One small spacer is to serve two joints in a power box, four pieces a box and 8,000 a year. In both it is clamped on an M3 stud by a locknut, while the piece around it stays free to move.

Joint one: a cover slides on a rail. The stud's base is 0.2 mm from the rail, which is 1.5 mm thick with a 5.8 mm wide slot. Two studs stand 11 mm apart. Side play should be about 0.4 mm each way, and a hand may pull the cover off the rail with 50 N.

Joint two: a connector floats 1.5 mm every way. Its flange has an 8 mm hole through a 1.6 mm floor, at the bottom of a 13 mm recess.

No lubrication, indoors.

Two diameters answer both joints. A 5 mm neck leaves 0.4 mm a side in the 5.8 mm slot and 1.5 mm a side in the 8 mm hole.

The neck is 1.8 mm long. Rail and gap take 1.7 mm, so the cover keeps 0.1 mm of play when the nut is tight; the connector's 1.6 mm floor keeps 0.2 mm.

The head is 10 mm across. It leaves 1 mm between neighbours on the 11 mm pitch, and 1.5 mm all round in the recess. It is 1.7 mm thick, which makes the bush 3.5 mm long.

Free-cutting brass C360 runs dry against zinc-coated steel and turns quickly. The bush is turned, drilled 3.1 mm with a stock drill and parted off in one chucking, so neck and bore are concentric.

The part in CadQuery (millimetres):

```python
"""Shoulder bush."""

import cadquery as cq

BUSH_D, BUSH_NECK, BUSH_HEAD_D, BUSH_L, BUSH_BORE = 5, 1.8, 10, 3.5, 3.1

result = (
    cq.Workplane("XY")
    .circle(BUSH_D / 2)
    .extrude(BUSH_NECK)
    .union(
        cq.Workplane("XY", origin=(0, 0, BUSH_NECK))
        .circle(BUSH_HEAD_D / 2)
        .extrude(BUSH_L - BUSH_NECK)
    )
    .cut(cq.Workplane("XY").circle(BUSH_BORE / 2).extrude(BUSH_L))
)
```
